A bench robot's foot, 128 mm across, has to be fixed to a drinks counter whose own threads do not match it, and this part joins the two. Measured from the common centre, the foot brings four M6 bolts on a 110 mm circle that reach 5 mm below its sole, with a hole and, opposite, a radial slot for two 5 mm locating pins on the same circle, 45° from the bolts; the counter offers eight M4 threads, 8 mm deep, on a 170 mm circle, one of them in line with a pin. The arm tips with up to 70 N m in any direction, drinks are spilt and wiped up daily, the part may be 210 mm across at most, and 4,000 are needed a year.

The bolts reach 5 mm below the foot, so a 6 mm plate gives them thread and keeps their ends 1 mm off the counter. It is laser cut from 304 stainless, which stands spills and wiping without paint, then drilled, tapped and passivated.

Ø190 leaves room outside the 170 mm circle. The M4 holes are countersunk to Ø9 so that no head stands up to catch dirt, and the upper edge has a 4 mm bevel that starts 1.5 mm outside the countersinks. The pin holes are reamed to 5 mm, because the pins are pressed in here and the foot slips over them.

Strength is ample. If one M4 screw alone resisted tipping about the far edge, it would carry 70,000/(95 + 85) = 390 N. Two M6 bolts tipping about the foot's edge carry 70,000/(2 × 103) = 340 N each, which 5 mm of thread in steel holds easily.

The model, in CadQuery:

```python
"""Mounting plate."""

import cadquery as cq

MOUNT_D, MOUNT_T, MOUNT_BEVEL, MOUNT_PCD, MOUNT_SCREWS = 190, 6, 4, 170, 8
FOOT_PCD = 110

plate = (
    cq.Workplane("XY")
    .circle(MOUNT_D / 2)
    .extrude(MOUNT_T)
    .faces(">Z")
    .edges()
    .chamfer(MOUNT_BEVEL)
)

# M6 tapped holes, at the thread's full diameter
plate = plate.faces(">Z").workplane(origin=(0, 0, MOUNT_T)).polarArray(FOOT_PCD / 2, 45, 360, 4).hole(6)

# Reamed dowel holes
plate = plate.faces(">Z").workplane(origin=(0, 0, MOUNT_T)).polarArray(FOOT_PCD / 2, 0, 360, 2).hole(5)

# Countersunk M4 clearance holes
plate = (
    plate.faces(">Z")
    .workplane(origin=(0, 0, MOUNT_T))
    .polarArray(MOUNT_PCD / 2, 0, 360, MOUNT_SCREWS)
    .cskHole(4.5, 9, 90)
)

result = plate
```
